A breaker's spring mechanism is held ready by a small lever that has to let go reliably after years at rest; 1,000 a year. It turns on a 6 mm pin. Sizes are from that pin, forward meaning toward the line terminals. The nose of a 4 mm thick cradle pushes up under the lever with 320 N, 4.5 mm forward and 12 mm above. The lever's rear end rests on a hardened sill 31.75 mm behind and 12 mm below, overlapping it by only 0.5 mm. When the sill swings away the lever must drop about 8° and free the cradle. A compression spring, 7 mm outside, pushes it back up from below, 42 mm behind the pin. In between, 22 to 24 mm behind, the handle's shield comes down to 4.5 mm below the pin's level.

The lever must hold 320 N yet never stick. With a level hook the cradle would open it on an arm of 4.5 mm, and friction could cancel that. I slope the hook's face by 12°, which lengthens the arm to 6.9 mm. I estimate that it then opens up to a friction of 0.45. Greased steel stays well below that, but clean dry steel can reach 0.5 to 0.8 at rest and would stick. So hook, nose, tooth and pin must get a synthetic MoS2 grease at assembly.

The sill carries 320 x 6.9 / 31.75 = 70 N at most. A short tooth on the tail makes that contact. The tail dips under the handle's shield and ends in a seat with a peg for the spring. Bending is highest near the pin, about 120 MPa.

Hook and tooth rub under load, so the part is C45 steel, 4 mm thick to match the cradle, and hardened to 50 HRC. It is laser-cut, its bore is reamed, and only the sloping face and the tooth are ground after hardening. Blackening protects it without building up on those faces.

The part in OpenSCAD (millimetres):

```openscad
// Primary latch. About its pin, as it stands latched. The cradle's pull on the
// sloping hook tries to open it; the tooth of its tail rests on the sill, which the trip bar carries.

$fn = 96;

SNUG = 0.07;
CASE_SPLIT = 40;
FRAME_PIN = 6;
LINK_EYE = 5.5;
CRADLE_PIN = [42, 81];
CRADLE_T = 4;
CRADLE_R = 2;
// the cradle's 320 N on the hook leave 50 N on the tail, 70 at most; it lets go with 0.5 to spare
LATCH_PIN = [-25, 61];
HOOK_AT = [4.5, 12];
HOOK_BITE = 1;
HOOK_HEAD = 4.5;
LATCH_REST = 2;
HOOK_SLOPE = 12;  // of hook and nose: the cradle opens the latch on an arm of 6.9, up to a friction of 0.45; dry steel can exceed that, so it is greased
LATCH_PLAY = 1.2;  // at the OFF end the handle takes the cradle's nose this far under the hook
// about the latch pin
TAIL_Z = [-7.8, -3.8];
TAIL_POST_X = [-37, -31];
TAIL_SEAT = [1, 5];
TOOTH_L = 3;
TAIL_PEG = [3.6, 3];
// under the handle's shield
TAIL_DIP_X = -21;
TAIL_DIP_Z = [-9.8, -6.3];
TAIL_ROOT = [-7, -2];
TRIP_BAR = [-57, CASE_SPLIT];
LATCH_Z = 49;
LATCH_BITE = 0.5;
TRIP_SPRING = [7, 0.6, 9, 26];
TRIP_SPRING_X = -67;

function turned(point, angle) =
    [point.x * cos(angle) - point.y * sin(angle), point.x * sin(angle) + point.y * cos(angle)];

// A point as a piece sees it that lies at the origin, turned by the angle.
function seen(point, origin, angle = 0) = turned(point - origin, -angle);

function hundredths(value) = round(value * 100) / 100;

// How far a point turns about [0, 0] until it stands at this level.
function tilt(point, level) =
    let (reach = norm(point))
    hundredths(abs(asin(level / reach) - asin(point.y / reach)));

// The corner b between a and c, as an arc of radius r.
function fillet(a, b, c, r) =
    let (
        u = (a - b) / norm(a - b),
        v = (c - b) / norm(c - b),
        half = acos(u * v) / 2,
        centre = b + (u + v) / norm(u + v) * r / sin(half),
        first = b + u * r / tan(half) - centre,
        sweep = -sign(cross(u, v)) * (180 - 2 * half),
        steps = ceil(abs(sweep) * $fn / 360)
    )
    [for (i = [0 : steps]) centre + turned(first, sweep * i / steps)];

// Points [x, z, r]: a corner with an r is rounded to it.
function rounded(points) =
    let (n = len(points), at = [for (p = points) [p[0], p[1]]])
    [for (i = [0 : n - 1])
        each points[i][2] > 0
            ? fillet(at[(i + n - 1) % n], at[i], at[(i + 1) % n], points[i][2])
            : [at[i]]];

HOOKED = LATCH_PIN + HOOK_AT;
CRADLE_LATCHED = hundredths(LATCH_PLAY / norm(HOOKED - CRADLE_PIN) * 180 / PI);
NOSE = seen(HOOKED, CRADLE_PIN, -CRADLE_LATCHED);
HOOK_THROAT = seen(CRADLE_PIN + NOSE, LATCH_PIN, -LATCH_REST).x;
TOOTH = seen([TRIP_BAR.x + LATCH_BITE / 2, LATCH_Z], LATCH_PIN);
HOOK_FACE = [for (x = [HOOK_THROAT, HOOK_AT.x + HOOK_BITE])
    [x, HOOK_AT.y + (x - HOOK_AT.x) * tan(HOOK_SLOPE), 0]];

under = TAIL_Z[0];
over = TAIL_Z[1];
seat = TAIL_SEAT[0];
crown = TAIL_SEAT[1];
peg_w = TAIL_PEG[0];
peg_l = TAIL_PEG[1];
post_back = TAIL_POST_X[0];
post_front = TAIL_POST_X[1];
hook_x = HOOK_AT.x;
hook_z = HOOK_AT.y;
peg = TRIP_SPRING_X - LATCH_PIN.x;
flank = turned(TOOTH, -tilt(TOOTH, under)).x;
end = peg - TRIP_SPRING[0] / 2 - 1;
root_r = CRADLE_R / 4;

module outline() {
    polygon(rounded([
        [0, -LINK_EYE + 0.5, 0],
        // hook
        [HOOK_THROAT, 0, 0],
        each HOOK_FACE,
        [hook_x, hook_z + HOOK_HEAD, 0],
        [-1, hook_z + HOOK_HEAD, CRADLE_R],
        // top of the tail
        [TAIL_ROOT.x, TAIL_ROOT.y, CRADLE_R],
        [TAIL_DIP_X, TAIL_DIP_Z[1], CRADLE_R],
        [post_front, over, CRADLE_R],
        [post_front, crown, CRADLE_R],
        [end, crown, CRADLE_R],
        // spring seat and its peg
        [end, seat, 0],
        [peg - peg_w / 2, seat, root_r],
        [peg - peg_w / 2, seat - peg_l, 0],
        [peg + peg_w / 2, seat - peg_l, 0],
        [peg + peg_w / 2, seat, root_r],
        [post_back, seat, root_r],
        // tooth
        [post_back, under, 0],
        [TOOTH.x - TOOTH_L, TOOTH.y, 0],
        [TOOTH.x, TOOTH.y, 0],
        [flank, under, 0],
        [flank + TOOTH_L, under, 0],
        [TAIL_DIP_X, TAIL_DIP_Z[0], CRADLE_R]
    ]));
    circle(LINK_EYE);
}

module latch() {
    rotate([90, 0, 0])
        linear_extrude(CRADLE_T, center = true)
            difference() {
                outline();
                circle(d = FRAME_PIN + SNUG);
            }
}

latch();
```
